In a water-hydraulic teaching arm, this hand-driven cylinder works the wrist, and pupils should see the water in it; 50,000 are needed a year. It is pushed up from below onto two 3.6 mm deck pins, 8 mm apart at their inner ends and standing on blocks 18.6 mm apart, and swings about 3.5° on them; measured from their axis along the bore, the piston's end stops at 5 mm and draws back 19.8 mm, the piston being 6.2 mm long and 14.2 mm across, with a 2 mm seal cord in an 11.2 mm groove and feet that hold its face 0.9 mm off the floor. Two half collars of 17.4 mm bore close the open end and guide the rod, with windows above and below, 4.9 mm wide and 0.55 to 2.25 mm behind the mouth, while a 4 × 2.5 mm tube comes from above with up to 6.4 bar, or 0.8 bar of suction.

Visible water points to clear blue polycarbonate, moulded with a polished core for the bore. A 14.4 mm bore leaves 1.6 mm for the 2 mm cord, a squeeze of about a fifth. It is cored without draft, since the seal runs in it, and the mouth flares by 0.6 mm a side to lead the ring in.

The collars set the outside at 17 mm. The 1.3 mm wall then sees 0.64 MPa × 7.2 / 1.3, about 3.5 MPa. The bore runs from 5 to 40 mm, so 9 mm remains between piston and collar to guide the rod at full draw. Two ears, 4.6 × 1.5 mm, fill the collars' windows.

The pivot clip is 17.6 mm wide and opens upward, with a neck 0.2 to 0.3 mm narrower than the pins, so it snaps on from below. The 1.1 mm port enters right beside the floor, where the piston's feet keep it open, and leads to a barbed nipple on top.

The part in CadQuery (millimetres):

```python
"""Pitch master barrel. The origin is the middle of the deck pins' axis; x runs along the bore, and y points up."""

import cadquery as cq

WALL = 1.6
DRAFT, RIB_DRAFT = 1.0, 0.6
PLAY = 0.3  # across a running fit
BARB = 0.15
NIPPLE_D = 3.15
NIPPLE_BARB = 3.5
NIPPLE_TIP = 2.3
NIPPLE_LENGTH = 5.5
PORT_D = 1.1
WIDE = (14.4, 17.0)
MOUTH_FLARE, MOUTH_LEAD = 0.6, 1.6  # each mouth is wider than the ring that enters it
TAB_WIDTH, TAB_THICK, TAB_OUT, TAB_BACK = 4.6, 1.5, 1.9, 2.2  # the two ears that hold a collar
MASTER_FLOOR = 5
MASTER_MOUTH = 40
MASTER_PIN_D = 3.6


def throat(plane, d, length, depth):
    """The mouth of a snap-in bearing: it narrows behind the pin and flares to lead it in."""
    neck, neck_end = d / 2 - BARB, 0.4 * d
    flare_end = neck_end + 1.6
    root = neck - neck_end * (0.3 + BARB) / 1.6  # the flare's sides, carried back to the pin's axis
    straight = (
        plane.center(0, flare_end / 2)
        .rect(2 * neck, flare_end)
        .extrude(depth, taper=RIB_DRAFT)
    )
    flare = (
        plane.polyline([
            (root, 0), (d / 2 + 0.3, flare_end), (d / 2 + 0.5, length),
            (-d / 2 - 0.5, length), (-d / 2 - 0.3, flare_end), (-root, 0),
        ])
        .close()
        .extrude(depth, taper=RIB_DRAFT)
    )
    return [straight, flare]


def keyhole(plane, d, length, depth):
    pin = plane.circle((d + PLAY) / 2).extrude(depth, taper=RIB_DRAFT)
    return [pin, *throat(plane, d, length, depth)]


def barrel_tube(size, floor, mouth):
    bore = size[0] / 2
    tube = (
        cq.Workplane("XY")
        .polyline([(floor - WALL, 0), (floor - WALL + 0.4, size[1] / 2), (mouth, size[1] / 2), (mouth, 0)])
        .close()
        .revolve(360, (0, 0, 0), (1, 0, 0))
        .edges("%CIRCLE").edges("<X")
        .fillet(0.7)
    )
    barrel_bore = (
        cq.Workplane("XY")
        .polyline([(floor, 0), (mouth, 0), (mouth, bore + MOUTH_FLARE), (mouth - MOUTH_LEAD, bore), (floor, bore)])
        .close()
        .revolve(360, (0, 0, 0), (1, 0, 0))
    )
    return tube.cut(barrel_bore)


def barrel_tab(size, mouth):
    low, high = size[0] / 2 + MOUTH_FLARE + 0.05, size[1] / 2 + TAB_OUT
    return (
        cq.Workplane("XY")
        .box(TAB_THICK, high - low, TAB_WIDTH)
        .translate((mouth - TAB_BACK + TAB_THICK / 2, (low + high) / 2, 0))
    )


def master_clip():
    x0, x1, y0, y1 = -3.9, MASTER_FLOOR - 0.8, -3.9, 3.4
    outline = cq.Sketch().rect(x1 - x0, y1 - y0).vertices().fillet(1.5)
    clip = (
        cq.Workplane("XY", origin=((x0 + x1) / 2, (y0 + y1) / 2, 0))
        .placeSketch(outline)
        .extrude(8.8, taper=DRAFT)
        .mirror("XY", union=True)
    )
    for tool in keyhole(cq.Workplane("XY", origin=(0, 0, -9)), MASTER_PIN_D + 0.1, 5, 9):
        clip = clip.cut(tool).cut(tool.mirror("XY"))
    return clip


def side_nipple(barrel, size, floor):
    """A barbed tube nipple on the barrel's side, and its port. Its tip is smaller than the tube's bore."""
    port_x = floor + PORT_D / 2 + 0.15
    root = size[1] / 2
    tip, shank = root + NIPPLE_LENGTH, NIPPLE_D / 2
    nipple = (
        cq.Workplane("XY", origin=(port_x, 0, 0))
        .polyline([
            (0, root - 1.1),
            (shank + 0.15, root - 1.1),
            (shank + 0.15, root + 0.3),
            (shank, root + 0.9),
            (shank, tip - 2.4),
            (NIPPLE_BARB / 2, tip - 2.4),
            (shank, tip - 0.8),
            (NIPPLE_TIP / 2, tip),
            (0, tip),
        ])
        .close()
        .revolve(360, (0, 0, 0), (0, 1, 0))
    )
    port = cq.Workplane("XZ", origin=(port_x, 0, 0)).circle(PORT_D / 2).extrude(-(tip + 1))
    return barrel.union(nipple).cut(port)


def master_barrel(size):
    barrel = barrel_tube(size, MASTER_FLOOR, MASTER_MOUTH)
    tab = barrel_tab(size, MASTER_MOUTH)
    barrel = barrel.union(tab).union(tab.mirror("XZ"))
    barrel = barrel.union(master_clip())  # the clip that snaps on the deck's pins
    return side_nipple(barrel, size, MASTER_FLOOR)


result = master_barrel(WIDE)
```
